Needed: the link between a wrist motor and the thin drive tube that carries its motion through a robot's forearm.

All distances run forward from the motor's flange face. The motor shaft is 19 mm across, from a shoulder at 9 to its end at 38, with a 6 mm key; it must slide out for service. The tube starts at 43. It is steel, 18 mm in bore at this end. Its end is turned to 24.08 mm for 25 mm, then steps up to 25. It is never taken off again.

A 6906 bearing, 30 × 47 × 9, sits on our piece between 12 and 21 and carries a belt pulley that turns round it. From 23 forward everything runs inside another tube of 31 mm bore. Peak torque is 8 N m, at 4,240 rpm. 1,000 a year.

The motor must slide out and the tube must stay, so the hub has a keyed 19 mm bore at one end and a press socket at the other. It is 58.5 mm long and stops 0.5 mm short of the motor's shoulder.

Inside the 31 mm tube it may be 29 across, which leaves 1 mm all round. The 24 mm socket then has only 2.5 mm of wall. The 0.08 mm press fit stretches this to about 420 MPa, which is why the hub is 42CrMo4. The joint holds roughly 200 N m against 8.

The bearing's seat is 30 mm, slightly over size for a press fit, and ends at a 34 mm collar. Seat and motor bore are turned in one chucking, so they run true to each other. The keyway leaves 1.8 mm of wall at its corners. Its top lies 0.3 mm and its corners 0.7 mm outside the socket's bore, so with the socket alone the slotting tool would end its stroke in solid metal. It runs out into a groove 26 mm across at the socket's floor, from 26 to 29 mm deep. This clears the corners by 0.3 mm, enough for a keyway that comes out 0.1 mm deeper. The groove leaves 1.5 mm of wall, the thinnest place, and ends 1 mm short of the motor's shaft.

The part in OpenSCAD (millimetres):

```openscad
// A6 hub. Its socket end is on z = 0, 68 mm forward of the motor's flange face, and z runs back toward the motor.
// The places along the arm in TUBES and in the line of A6_HUB_X run back too, with the flange face at 248.

$fn = 96;
eps = 0.01;

SNUG = 0.012;
WRIST_MOTOR_SHAFT = 19;
TUBES = [[55, 45, -425, 191], [40, 32, -388, 225], [25, 19, -347, 205]];  // A4, A5, A6
TUBE_HUBS = [25, 20, 25];  // pressed seats of the two pulleys and the A6 hub
A6 = 2;  // row in TUBES and TUBE_HUBS

// the hub and its bearing stop all three tubes against the A6 motor's shaft
A6_HUB_X = TUBES[A6][3] - TUBE_HUBS[A6];
END_BEARING_X = 227;
A6_HUB_END = 238.5;
BEARING_6906 = [30, 47, 9];  // bore, outside diameter, width

WRIST_KEYWAY = [6, 12.3];  // width, top from the axis
A6_HUB_SEAT = END_BEARING_X - A6_HUB_X;
A6_HUB_LENGTH = A6_HUB_END - A6_HUB_X;
A6_HUB_SOCKET = TUBE_HUBS[A6] + 1;
A6_HUB_COLLAR = A6_HUB_SEAT + BEARING_6906[2];
A6_HUB_RUN_OUT = [26, A6_HUB_SOCKET, A6_HUB_SOCKET + 3];  // groove where the keyway's slotting tool ends its stroke: diameter, z from, z to

edge = 0.5;  // chamfer of the outside corners

// Turned profile, as (radius, z)
module hub_profile() {
    body = 29 / 2;
    seat = (BEARING_6906[0] + SNUG) / 2;
    collar = 34 / 2;
    socket = (TUBES[A6][0] - 1) / 2;
    run_out = A6_HUB_RUN_OUT[0] / 2;
    bore = WRIST_MOTOR_SHAFT / 2;

    polygon([
        // outside, from the socket end up
        [body - edge, 0],
        [body, edge],
        [body, A6_HUB_SEAT],
        [seat, A6_HUB_SEAT],
        [seat, A6_HUB_COLLAR],
        [collar - edge, A6_HUB_COLLAR],
        [collar, A6_HUB_COLLAR + edge],
        [collar, A6_HUB_LENGTH - edge],
        [collar - edge, A6_HUB_LENGTH],
        // inside, from the motor end down
        [bore + edge, A6_HUB_LENGTH],
        [bore, A6_HUB_LENGTH - edge],
        [bore, A6_HUB_RUN_OUT[2] + edge],
        [bore + edge, A6_HUB_RUN_OUT[2]],
        [run_out, A6_HUB_RUN_OUT[2]],
        [run_out, A6_HUB_RUN_OUT[1]],
        [socket, A6_HUB_SOCKET],
        [socket, edge],
        [socket + edge, 0]
    ]);
}

module keyway(width, top, z0, z1) {
    translate([0, -width / 2, z0 - eps])
        cube([top, width, z1 - z0 + 2 * eps]);
}

difference() {
    rotate_extrude() hub_profile();
    keyway(WRIST_KEYWAY[0], WRIST_KEYWAY[1], A6_HUB_RUN_OUT[2], A6_HUB_LENGTH);
}
```
